Two cords enter a rangehood's casing through its front wall, and are joined there to two inner cords. Design the recess that houses the joint.

Take the wall's inner face as datum; the wall is 1 mm galvanised steel, and its window will follow your part. A 150 x 115 x 1 mm plate closes the recess, held by four M3 screws at ±64 and ±46 mm from its centre. It carries two cord bushings, 3 mm above and 24 mm below its centre, with heads 6.4 mm high and tails reaching 9.6 mm behind its front face. Nothing may stand out from the wall's outer face. The outer cords are 6.8 mm thick and need room to turn.

Inside goes a terminal strip, 47 x 16.5 mm and 13 mm high, on two 2.2 mm screws 32 mm apart. The 5 mm inner cords leave to left and right through bushings that need 10 mm holes with 9 mm flats. Depth available is 50 mm. Only 12 V is present. 2,000 a year.

For the bushing heads to disappear, the closing plate has to lie about 7 mm behind the wall. Bought M3 posts, 35 mm long and pressed into the box's floor, set it there, so the box is 42 mm deep. About 25 mm then remains between the bushings' tails and the floor, where the cords can turn.

The box is a tray of 1 mm galvanised steel, 154 x 119 mm outside. That leaves 1 mm round the plate. It is laser cut and bent, with reliefs at the floor's corners and 0.2 mm between adjoining walls, so the corners need no welding. Flanges 12 mm wide on all four sides go behind the wall's window for spot welds.

The strip's screw holes are 34 mm above the centre, beside the cord entries and not behind them. The side holes have flats, so the bushings cannot turn. They sit 20 mm above the centre, near the strip.

The part in CadQuery (millimetres):

```python
"""Cable box. A tray under z = 0. Its flanges are spot welded behind a window in the casing."""

import cadquery as cq

SIDES = (-1, 1)
T = 1  # sheet, bent with an inside radius of one thickness
GAP = 0.2  # between the walls at a box's corner
FLANGE = 12
CABLE_PLATE_W = 150
CABLE_PLATE_H = 115
CABLE_BOX_W = CABLE_PLATE_W + 4
CABLE_BOX_H = CABLE_PLATE_H + 4
CABLE_BOX_D = 42
MOTOR_CORD = 5
BUSHES = {MOTOR_CORD: (10, 9, 5.6, 14)}  # strain relief bushings: hole, its flats, head, length

CABLE_PLATE_HOLES = [(i * 64, j * 46) for i in SIDES for j in SIDES]
STRIP_HOLES = [(-16, 34), (16, 34)]


def folded(plane, u, width):
    """Sheet bent into a floor, two walls at u to each side and their flanges; half the width lies each side of the plane."""
    r = 2 * T  # outside radius of the bends
    return (
        cq.Workplane(plane)
        .moveTo(-u - FLANGE, -T)
        .lineTo(-u - T, -T)
        .tangentArcPoint((-u, -r), relative=False)
        .lineTo(-u, low + r)
        .tangentArcPoint((-u + r, low), relative=False)
        .lineTo(u - r, low)
        .tangentArcPoint((u, low + r), relative=False)
        .lineTo(u, -r)
        .tangentArcPoint((u + T, -T), relative=False)
        .lineTo(u + FLANGE, -T)
        .lineTo(u + FLANGE, 0)
        .lineTo(u + T, 0)
        .tangentArcPoint((u - T, -r), relative=False)
        .lineTo(u - T, low + r)
        .tangentArcPoint((u - r, low + T), relative=False)
        .lineTo(-u + r, low + T)
        .tangentArcPoint((-u + T, low + r), relative=False)
        .lineTo(-u + T, -r)
        .tangentArcPoint((-u - T, 0), relative=False)
        .lineTo(-u - FLANGE, 0)
        .close()
        .extrude(width / 2, both=True)
    )


x, y, low, inset = CABLE_BOX_W / 2, CABLE_BOX_H / 2, -CABLE_BOX_D, T + GAP
floor = cq.Workplane("XY", origin=(0, 0, low))

# The folds cross on the floor, relieved at the corners to half a thickness past the bends.
side_walls = folded("XZ", x, 2 * (y - inset)).cut(
    floor.pushPoints([(0, -y), (0, y)]).box(2 * CABLE_BOX_W, 5 * T, 5 * T)
)
end_walls = folded("YZ", y, 2 * (x - inset)).cut(
    floor.pushPoints([(-x, 0), (x, 0)]).box(5 * T, 2 * CABLE_BOX_W, 5 * T)
)
box = side_walls.union(end_walls)

# Round with two flats, for strain relief bushings, through both side walls.
hole, flats, *_ = BUSHES[MOTOR_CORD]
bushes = cq.Workplane("YZ", origin=(0, 20, -19))
punch = (
    bushes.circle(hole / 2)
    .extrude(x + 3, both=True)
    .intersect(bushes.box(hole, flats, CABLE_BOX_W + 6))
)
box = box.cut(punch)

box = box.cut(floor.pushPoints(CABLE_PLATE_HOLES).circle(4.2 / 2).extrude(2 * T, both=True))
box = box.cut(floor.pushPoints(STRIP_HOLES).circle(1.7 / 2).extrude(2 * T, both=True))

result = box
```
